An optical encoder's glass disc has to ride on the end of a motor shaft. Datum: the shaft's end face.

- Shaft end: stub 7.98 mm across and 6.5 mm long, tapped M3 in its centre.
- A shim between 0.1 and 1 mm thick, 8 mm outside, lies on the end face and sets the disc's axial position.
- Code disc: glass, 34 mm outside, 12 mm bore, 1 mm thick, with tracks round a radius of 14.5 mm that light must pass. Behind it sits a ring magnet, 17 × 12 × 2 mm.
- The disc is nudged sideways under a camera until its tracks run true, then fixed with elastic adhesive. It must not wobble: the scale behind it is 0.4 mm away.
- An M3 × 10 socket screw holds everything from behind.
- The part turns at up to 4500 r/min and warms to about 75 °C. Yearly need: 50,000.

Wobble decides the process: bore, flange and disc seat are turned in one chucking, so the face that carries the glass is square to the shaft. 6061-T6 cuts cleanly and adds little inertia.

The 8 mm bore slides on the stub and ends at a 3.5 mm web, which the screw clamps on the shim. I put the web's inner face level with the disc's seat. The disc then stands behind the shaft's end by exactly the shim's thickness.

The flange is 20 mm across and 2 mm thick. It backs the disc well inside the 14.5 mm track.

The spigot through disc and magnet is 11.5 mm in their 12 mm bores. That 0.25 mm all round gives room to centre the tracks and for a layer of soft adhesive. From 20 to 75 °C the aluminium outgrows the glass by about 0.01 mm, which the layer takes up. The spigot is 3.5 mm long, so it reaches through the 3 mm of disc and magnet.

The part in OpenSCAD (millimetres):

```openscad
// Disc hub. Its screw clamps it on the shim at any angle; the encoder's zero is set electrically afterwards.
//
// z = 0 is the open end of the bore, and z runs to the rear. The shaft's end face lies at z = 5.5 less the shim's thickness.
//
// Disc and ring magnet float round its spigot in elastic adhesive: the tracks can be centred, and the warm hub doesn't burst them.

$fn = 96;

LEAD_IN = 0.4;
M3_CLEAR = 3.4;
STUB_D = 8;
DISC_SEAT = 12;
DISC_FLOAT = 0.25;
DISC_HUB_NOSE = 3.5;
DISC_HUB_FLANGE_D = 20;
DISC_HUB_FLANGE = 2;
DISC_HUB_WEB = 3.5;

DISC_SHOULDER = DISC_HUB_NOSE + DISC_HUB_FLANGE;
DISC_HUB_L = DISC_SHOULDER + DISC_HUB_WEB;

bore = STUB_D / 2;
seat = DISC_SEAT / 2 - DISC_FLOAT;
flange = DISC_HUB_FLANGE_D / 2;

// The section of the hub, as [radius, z] corners.
module half_section() {
    polygon([
        [bore + LEAD_IN, 0],
        [DISC_SEAT / 2, 0],
        [DISC_SEAT / 2, DISC_HUB_NOSE],
        [flange, DISC_HUB_NOSE],
        [flange, DISC_SHOULDER],
        [seat, DISC_SHOULDER],
        [seat, DISC_HUB_L - LEAD_IN],
        [seat - LEAD_IN, DISC_HUB_L],
        [M3_CLEAR / 2, DISC_HUB_L],
        [M3_CLEAR / 2, DISC_SHOULDER],
        [bore, DISC_SHOULDER],
        [bore, LEAD_IN]
    ]);
}

rotate_extrude() half_section();
```
